- Job: keep the thin upper skin of a drone's right outer wing panel smooth up to 3.8 g, and when sun makes it 40 K hotter than the spars.
- Datum: leading edge at the panel's root; x aft, y outboard, z up from the chord plane.
- Skin: 0.4 mm polycarbonate. Four-digit aerofoil, 14.5% thick, 3% camber; chord 460 at y = 0, 240 at y = 1,570; leading edge 40 further aft at the tip.
- The lower shell is 3.7 thick.
- End ribs' inner faces: y = 3 and 1,548.
- Ribs 2 thick at y = 190, 375, 592 and 770 touch the skin from the front to x = 171.
- A rib 2 thick at y = 1,360 touches the skin only from x = 133 to 161.
- Two foam webs, 3 thick, stand between this liner and the lower shell and part it into narrow panels: at x = 202 out to y = 959, and at x = 293 out to y = 591.
- Spar axis: x = 147, z = 9.5. The spar is 25 in diameter from y = 785 to 1,375, then 22 to y = 1,552.
- A lock screw at x = 147, y = 23 needs a 16 mm access hole.
- Aileron web, y = 597 to 1,539: front face 18 ahead of the hinge line, which passes x = 271, y = 1,070 and runs 6.5° forward going outboard.
- 60 a year.

The skin needs bending stiffness at almost no weight. A 4 mm sheet of rigid PMI foam, 75 kg/m³, bonded all over, makes the 0.4 mm skin as stiff as about 2 mm of solid polycarbonate. PMI holds no chlorine, so it may be laser-cut flat; PVC foam must not be, for it gives off hydrogen chloride. The cut sheet is bent at about 180 °C over a plain former, before it meets the skin, so no closed mould is needed.

The liner runs from 7% to 94% of the chord. Ahead of that the nose curves too tightly; behind it the upper and lower shells nearly meet. Over the aileron it stops 1 mm short of the web, with an edge square to the skin.

Four slots, 3 mm wide and open at the front, let the 2 mm ribs through to the skin. Near the tip the wing becomes too thin: the spar's top is at z = 20.5, but the liner's underside would be at about 19. A notch from y = 1,340 outward, between 36% and 48% of the chord, clears it, and lets the rib at y = 1,360 through to the skin. The 16 mm hole gives access to the lock screw.

The model, in FreeCAD:

```python
"""Right upper liner.

The origin is the brief's, but x points forward and y inboard, so the brief's x and y are negative here.
What is said of left, lower and tail liners is not used for this part.
"""

import math
import FreeCAD as App
import Part
from FreeCAD import Vector

RIGHT = -1
BOND = 0.15  # glue line
WING_SKIN = 0.4
EDGE_GAP = 0.12
WING_FOIL = (0.145, 0.03, WING_SKIN)  # thickness and camber over the chord
ROOT_CHORD, TIP_CHORD, SWEEP = 460, 240, 40
PANEL_SPAN = 1570
LINER, LINER_RUN = 4, (0.07, 0.94)  # thickness; its edges as shares of the chord
SPAR_X = -147
LOCK_OUTSIDE = 24
LOCK_ACCESS = 16
RIB = 2
PANEL_RIB_STATIONS = (2, 190, 375, 592, 770, 960, 1170, 1360, 1549)
RIB_CROWN = 24
RIB_SLOT = RIB + 1
SLOTTED_RIBS = (1, 2, 3, 4)
FLAP_CHORD = 66
AILERON_Y = 1070
AILERON_SWEEP = math.degrees(math.atan((ROOT_CHORD - TIP_CHORD - SWEEP) / PANEL_SPAN))
WEB_X, WING_WEB_HALF = 16, 474


def cos(angle):
    return math.cos(math.radians(angle))


def foil_z(chord, behind, side, foil):
    """Height of the upper (side 1) or lower (-1) face at a distance behind the leading edge."""
    thick, camber, skin = foil
    s = behind / chord
    half = 5 * thick * (0.2969 * math.sqrt(s) - 0.126 * s - 0.3516 * s**2 + 0.2843 * s**3 - 0.1036 * s**4)  # NACA four-digit
    mean = camber * ((0.8 * s - s**2) / 0.16 if s < 0.4 else (0.2 + 0.8 * s - s**2) / 0.36)
    return chord * (mean + side * half) + side * (skin + EDGE_GAP) * s


def foil_slope(chord, behind, side, foil):
    return side * (foil_z(chord, behind + 0.001, side, foil) - foil_z(chord, behind, side, foil)) / 0.001


def inner_z(chord, behind, side, foil, inset):
    """Height of a face that lies inset inside the upper or the lower one."""
    return foil_z(chord, behind, side, foil) - side * inset * math.hypot(1, foil_slope(chord, behind, side, foil))


def inner_point(chord, behind, side, foil, inset):
    """A point of the upper or the lower face, moved inward square to it."""
    slope = foil_slope(chord, behind, side, foil)
    norm = math.hypot(1, slope)
    return -behind - inset * slope / norm, foil_z(chord, behind, side, foil) - side * inset / norm


LINING = WING_SKIN + LINER + 2 * BOND  # depth of a skin and its liner, with their glue lines


def panel_chord(y):
    return ROOT_CHORD + (TIP_CHORD - ROOT_CHORD) * y / PANEL_SPAN


def panel_nose(y):
    return -SWEEP * y / PANEL_SPAN


def hinge_x(y, ahead=0):
    """x of the aileron's hinge line, or of a line ahead of it, at a panel's y."""
    return panel_nose(y) - panel_chord(y) + (FLAP_CHORD + ahead) / cos(AILERON_SWEEP)


WINDOW_R = 4


def aileron_plan(hand):
    return App.Placement(Vector(hinge_x(AILERON_Y), hand * AILERON_Y, 0), App.Rotation(Vector(0, 0, 1), -hand * AILERON_SWEEP))


PANEL_LINED = (PANEL_RIB_STATIONS[0] + RIB / 2 + 0.5, PANEL_RIB_STATIONS[-1] - RIB / 2 - 0.5)
TIP_NOTCH = (1340, (0.36, 0.48))  # the upper liner's notch over the tip spar: its start, and its edges as shares of the chord


def wing_run(y, side, hand, inset):
    """A stretch of the wing's section, moved inward by inset."""
    chord = panel_chord(y)
    start, end = (share * chord for share in LINER_RUN)
    steps = [(k / 16) ** 1.5 for k in range(17)]
    points = []
    for step in steps:
        x, z = inner_point(chord, start + (end - start) * step, side, WING_FOIL, inset)
        points.append(Vector(panel_nose(y) + x, hand * y, z))
    curve = Part.BSplineCurve()
    curve.interpolate(Points=points, Parameters=steps)
    return curve.toShape(), points[0], points[-1]


def liner_sheet(side, hand):
    """A liner without its openings."""
    sections = []
    for y in PANEL_LINED:
        outer, outer_front, outer_rear = wing_run(y, side, hand, WING_SKIN + BOND)
        inner, inner_front, inner_rear = wing_run(y, side, hand, WING_SKIN + BOND + LINER)
        rear = Part.makeLine(outer_rear, inner_rear)
        front = Part.makeLine(inner_front, outer_front)
        sections.append(Part.Wire([outer, rear, inner, front]))
    return Part.makeLoft(sections, True, True)


def aileron_bay(side, hand):
    """The space behind the liner's rear edge, which is square to the skin."""
    chord, behind = panel_chord(AILERON_Y), panel_nose(AILERON_Y) - hinge_x(AILERON_Y, WEB_X + RIB)
    square = Vector(side * foil_slope(chord, behind, side, WING_FOIL), 0, 1)
    height = inner_z(chord, behind, side, WING_FOIL, LINING / 2)
    origin = Vector(0, 0, height) - square * 40
    plan = aileron_plan(hand)

    def at(x, y):
        return plan.multVec(Vector(x, y, 0)) + origin

    front = WEB_X + RIB + 1
    rear = front - 200
    inboard = -hand * (WING_WEB_HALF + 43 - 40)
    outboard = hand * (WING_WEB_HALF + 43 + 40)
    # only the front inboard corner lies in the liner, so only that one is rounded
    arc_start = at(front - WINDOW_R, inboard)
    arc_middle = at(front - WINDOW_R * (1 - cos(45)), inboard + hand * WINDOW_R * (1 - cos(45)))
    arc_end = at(front, inboard + hand * WINDOW_R)
    corner = Part.Arc(arc_start, arc_middle, arc_end).toShape()
    sides = Part.makePolygon([arc_end, at(front, outboard), at(rear, outboard), at(rear, inboard), arc_start])
    return Part.Face(Part.Wire([corner, *sides.Edges])).extrude(square * 80)


def panel_liner_sheet(side, hand):
    """It ends before the aileron's web, with an edge that is square to the skin."""
    half = RIB_CROWN + 1 - SPAR_X
    notches = [
        Part.makeBox(2 * half, RIB_SLOT, 120, Vector(-half, hand * PANEL_RIB_STATIONS[k] - RIB_SLOT / 2, -60))
        for k in SLOTTED_RIBS
    ]
    start, (front, rear) = TIP_NOTCH
    corners = [
        Vector(panel_nose(y) - share * panel_chord(y), hand * y, -60)
        for y, share in ((start, front), (PANEL_SPAN, front), (PANEL_SPAN, rear), (start, rear))
    ]
    notches.append(Part.Face(Part.makePolygon(corners + corners[:1])).extrude(Vector(0, 0, 120)))

    sheet = liner_sheet(side, hand).cut(aileron_bay(side, hand))
    for notch in notches:
        sheet = sheet.cut(notch)
    return sheet


side = 1
hand = RIGHT

# the hole over the joiner's screw
hole = Part.makeCylinder(LOCK_ACCESS / 2, 60, Vector(SPAR_X, hand * (LOCK_OUTSIDE - 1), 0))

result = panel_liner_sheet(side, hand).cut(hole)
Part.show(result)
```
